Each year 50,000 of these are needed to connect a reservoir hose of 7 mm bore to a brake cylinder whose hose may arrive from any side, parallel to the face of the inlet boss. Measured from that face, a rubber sleeve with a 7.2 mm hole reaches from 1.6 mm above to 8 mm below, grows up to 1.1 mm longer when squeezed, and sits in a 15 mm socket whose floor is 14.5 mm down; the piece must push in by hand, stay in, and turn in the sleeve. It carries DOT 3 or 4 fluid at up to 2 bar, from -40 to +120 °C in mud and salt, and may stand 25 mm above the face.

A right-angled tube turns the hose parallel to the boss's face within the height allowed. It is injection moulded in PA6-GF30, parted in the plane of both legs. Two core pins, tapered 0.5°, form the 3.4 mm passage and meet at the mitre.

The spigot is 7.8 mm across and stretches the sleeve's hole. Its tapered end leads in from 6.2 mm to a 9 mm catch, which snaps out behind the rubber. The catch's shoulder lies 9.2 mm down, 1.2 mm past the free sleeve, which covers the sleeve's growth. The tip stays 2.3 mm off the socket's floor, so fluid can leave it. A 14.5 mm flange rests on the sleeve's rim.

The hose leg runs 12.5 mm above the face and ends in a single 9 mm barb, which stretches the 7 mm hose. A round 9.5 mm pad lies on the heel. The whole stands about 18 mm high.

The part in FreeCAD (millimetres):

```python
"""Inlet elbow. The legs meet at the origin: the spigot points to -X and the hose barb to +Y.

The boss's face lies at x = -12.5. BOSS_X and ELBOW_X are the distances of that face and of the origin from the axis of the cylinder's bore.
"""

from math import radians, tan

import FreeCAD as App
import Part
from FreeCAD import Vector

BREAK = 0.5
BOSS_X = 25
TUBE_D, PASSAGE_D, PIN_DRAFT = 7.8, 3.4, 0.5
RIM_T = 1.6
GROMMET_L = 8
CATCH_ROOM = 1.2  # squeezed, the grommet grows 0.6 to 1.1 longer, and the catch still comes out behind it
ELBOW_X = 37.5
LEG_L = 22.5
CROTCH_R = 1
BARB_D, BARB_TIP_D, BARB_L = 9, 6.2, 6.5  # for reservoir hose of 7 mm bore
STOP_FLANGE_D, STOP_FLANGE_T = 14.5, 2.8
PAD_D, PAD_T, PAD_OUT, PAD_CROWN = 9.5, 1.5, 3.2, 0.8
CATCH_D, CATCH_L = 9, 3  # snaps behind the grommet
SPIGOT_L = ELBOW_X - BOSS_X + GROMMET_L + CATCH_ROOM + CATCH_L
MITRE = Vector(1, 1, 0)


def revolve_profile(points, axis):
    """Solid of revolution of a closed XY outline about an axis through the origin."""
    outline = Part.makePolygon([Vector(x, y, 0) for x, y in points + points[:1]])
    return Part.Face(outline).revolve(Vector(0, 0, 0), axis, 360)


def edges_of_type(shape, curve_type):
    return [e for e in shape.Edges if not e.Degenerated and isinstance(e.Curve, curve_type)]


def make_core_pin(length):
    """One leg's passage along +Y, mitred where it meets the other's."""
    pin_l = length + PASSAGE_D
    pin = Part.makeCone(
        PASSAGE_D / 2, PASSAGE_D / 2 + pin_l * tan(radians(PIN_DRAFT)), pin_l,
        Vector(0, -PASSAGE_D, 0), Vector(0, 1, 0),
    )
    half_space = Part.makeBox(2 * length, 4 * length, 4 * length, Vector(0, -2 * length, -2 * length))
    half_space.Placement = App.Placement(Vector(0, 0, 0), App.Rotation(Vector(1, 0, 0), MITRE))
    return pin.common(half_space)


r, seat = TUBE_D / 2, BOSS_X + RIM_T - ELBOW_X
catch = CATCH_L - SPIGOT_L
lean = STOP_FLANGE_D / 2 * tan(radians(PIN_DRAFT))

spigot = revolve_profile([
    (-SPIGOT_L, 0), (0, 0), (0, r), (seat + STOP_FLANGE_T, r),
    (seat + STOP_FLANGE_T - lean, STOP_FLANGE_D / 2), (seat + lean, STOP_FLANGE_D / 2),
    (seat, r), (catch, r), (catch, CATCH_D / 2), (-SPIGOT_L, BARB_TIP_D / 2),
], Vector(1, 0, 0))
# rims and roots of the stop flange
flange_edges = [e for e in edges_of_type(spigot, Part.Circle) if catch + 1 < e.Curve.Center.x < -1]
spigot = spigot.makeFillet(BREAK, flange_edges)

barb = revolve_profile([
    (0, 0), (r, 0), (r, LEG_L - BARB_L), (BARB_D / 2, LEG_L - BARB_L),
    (BARB_D / 2, LEG_L - BARB_L + BREAK), (BARB_TIP_D / 2, LEG_L), (0, LEG_L),
], Vector(0, 1, 0))

elbow = spigot.fuse(barb).fuse(Part.makeSphere(r))
elbow = elbow.makeFillet(CROTCH_R, edges_of_type(elbow, Part.Ellipse))

# round pad on the heel
pad = revolve_profile([
    (0, 0), (PAD_D / 2, PAD_OUT - PAD_T), (PAD_D / 2, PAD_OUT), (0, PAD_OUT + PAD_CROWN),
], Vector(0, 1, 0))
pad = pad.makeFillet(BREAK, edges_of_type(pad, Part.Circle))
pad.rotate(Vector(0, 0, 0), Vector(0, 0, 1), -135)

result = (
    elbow.fuse(pad)
    .cut(make_core_pin(LEG_L + 1))
    .cut(make_core_pin(SPIGOT_L + 1).mirror(Vector(0, 0, 0), MITRE))
)
Part.show(result)
```
